Design the tray that carries two battery packs under a drone's deck. Origin midway between the packs: x outward, y along the aircraft, heights measured down from the deck's underside.

Each pack is 64 (x) by 91 (y) by 206 high and weighs 2.52 kg. They stand at y = ±48 with their bases 90.5 down, and are lowered in through an opening in the deck. A strap 20 wide and 1.2 thick goes round each one, over the top and under the base. Flat end plates at y = ±96 close the tray and hang it from the deck; they will be drilled to suit you. A swinging cradle passes at x = -52.5; its release flaps, when open, reach x = -46.4 at heights of 44 and more below the deck.

Gusts double the weight. The packs are changed by hand several times a day, in all weathers. 100 a year.

Two packs at 2 g press down with 2 × 2.52 × 9.8 × 2 = 99 N, and only the end plates hold the tray. So it is a trough that spans 192 mm between them: 1.6 mm walls, spread from 70 mm at the floor to 113 near the top, with three ribs outside. The inner wall stops at x = -49, clear of the cradle, and slopes in below that, so that it clears an open flap by 2.7 mm.

Inside, thin ribs leave 1.5 mm of play each side of a pack. They flare over the top 6 mm, so that it finds its way in. A 2 mm divider, 40 high, keeps the two apart. Each pack stands on a 3 mm bridge, with 2.4 mm free under it for the strap.

Seven bosses at each end take self-tapping screws and are webbed to the wall. With this many ribs, bridges and bosses on thin walls, sintered PA12 makes it in one piece without a tool.

Rain gets in while packs are changed. On a closed floor it would stand between the cross ribs, up to 5.4 mm deep, which is level with the packs' bases. So each of the six pockets there drains through a 5 mm hole in the floor, at x = 0 and y = ±17, ±48 and ±75.

CAD program (build123d, mm):

```python
"""Holder trough. Here z runs up, and the deck's underside lies at z = 204.5."""

import math
from build123d import *

DECK_Z = 204.5
PILOT = 2.3
PILOT_DEPTH = 10
PACK = (64, 91, 206)
PACK_PITCH = 96
PACK_Z = 114
HOLDER_Z, HOLDER_FOOT, HOLDER_IN, HOLDER_OUT, HOLDER_HALF, HOLDER_WALL = 107, 35.2, -49, 64, 96, 1.6  # x from the packs' middle
HOLDER_SHOULDER = 194
HOLDER_SCREWS = ((-22, 110.5), (22, 110.5), (38.5, 131), (44.5, 150), (50.5, 169), (57, 188), (-43, 188))
HOLDER_BOSS, HOLDER_RIBS_Y, HOLDER_RIB = 6.8, (-48, 0, 48), (2.5, 4)  # height and width of the ribs outside
BRIDGE_T = 3
RIB_Y = 14
PACK_PLAY = 1.5
DRAIN, DRAINS_Y = 5, (17, 48, 75)  # a hole for each pocket between the cross ribs
SIDES = (-1, 1)
LOW, HIGH = (Align.CENTER, Align.CENTER, Align.MIN), (Align.CENTER, Align.CENTER, Align.MAX)
Y = Vector(0, 1, 0)


def facing(point, way, toward=None):
    """A place at the point whose z is the way given, and whose x is toward."""
    return Plane(origin=point, z_dir=way, x_dir=toward).location


def holder_outline(top, wall=0):
    """The trapezoid of a pack holder, wall inside its outer faces."""
    with BuildSketch() as outline:
        Polygon((wall - HOLDER_FOOT, HOLDER_Z + wall), (HOLDER_FOOT - wall, HOLDER_Z + wall), (HOLDER_OUT - wall, HOLDER_SHOULDER), (HOLDER_OUT - wall, top),
                (HOLDER_IN + wall, top), (HOLDER_IN + wall, HOLDER_SHOULDER), align=None)
    return outline.sketch


top, bays = DECK_Z - 0.5, [end * PACK_PITCH / 2 for end in SIDES]
with BuildPart() as trough:
    extrude(Plane.XZ * holder_outline(top), amount=HOLDER_HALF, both=True)
    with BuildSketch(*[Plane.XZ.offset(y) for y in HOLDER_RIBS_Y]):
        Polygon((HOLDER_FOOT - 1, HOLDER_Z), (HOLDER_FOOT + HOLDER_RIB[0], HOLDER_Z), (HOLDER_OUT + HOLDER_RIB[0], HOLDER_SHOULDER), (HOLDER_OUT - 1, HOLDER_SHOULDER), align=None)
    extrude(amount=HOLDER_RIB[1] / 2, both=True)
    extrude(Plane.XZ * holder_outline(top + 1, HOLDER_WALL), amount=HOLDER_HALF, both=True, mode=Mode.SUBTRACT)
    with BuildSketch(*[Plane.XZ.offset(y + end * RIB_Y) for y in bays for end in SIDES]):  # ribs that guide the packs
        add(holder_outline(top, HOLDER_WALL / 2))
        half = PACK[0] / 2 + PACK_PLAY
        Polygon((-half, PACK_Z), (half, PACK_Z), (half, top - 6), (half + 3, top), (-half - 3, top), (-half, top - 6), align=None, mode=Mode.SUBTRACT)
    extrude(amount=1, both=True)
    with Locations(*[(0, y, PACK_Z) for y in bays]):  # the straps pass under these bridges
        Box(PACK[0], 2 * RIB_Y, BRIDGE_T, align=HIGH)
    with Locations((0, 0, HOLDER_Z + 1)):  # the divider
        Box(PACK[0], PACK_PITCH - PACK[1] - 2 * PACK_PLAY, 40, align=LOW)
    chamfer(trough.edges(Select.LAST).filter_by(Axis.X).group_by(Axis.Z)[-1], 0.7)
    with BuildSketch(Plane.XZ.offset(HOLDER_HALF - PILOT_DEPTH), Plane.XZ.offset(-HOLDER_HALF)):  # each screw boss is webbed to its wall
        for x, z in HOLDER_SCREWS:
            with Locations(Location((x, z), -90 if z < PACK_Z else 90 - math.copysign(90, x))):
                Circle(HOLDER_BOSS / 2)
                Rectangle(HOLDER_BOSS, HOLDER_BOSS, align=(Align.MIN, Align.CENTER))
        add(holder_outline(top, HOLDER_WALL / 2), mode=Mode.INTERSECT)
    extrude(amount=PILOT_DEPTH)
    with Locations(*[facing((x, end * HOLDER_HALF, z), Y * end) for end in SIDES for x, z in HOLDER_SCREWS]):
        Hole(PILOT / 2, PILOT_DEPTH)
    with Locations(*[(0, end * y, HOLDER_Z + HOLDER_WALL) for end in SIDES for y in DRAINS_Y]):  # through the floor only, not the bridges
        Hole(DRAIN / 2, HOLDER_WALL)

result = trough.part
```
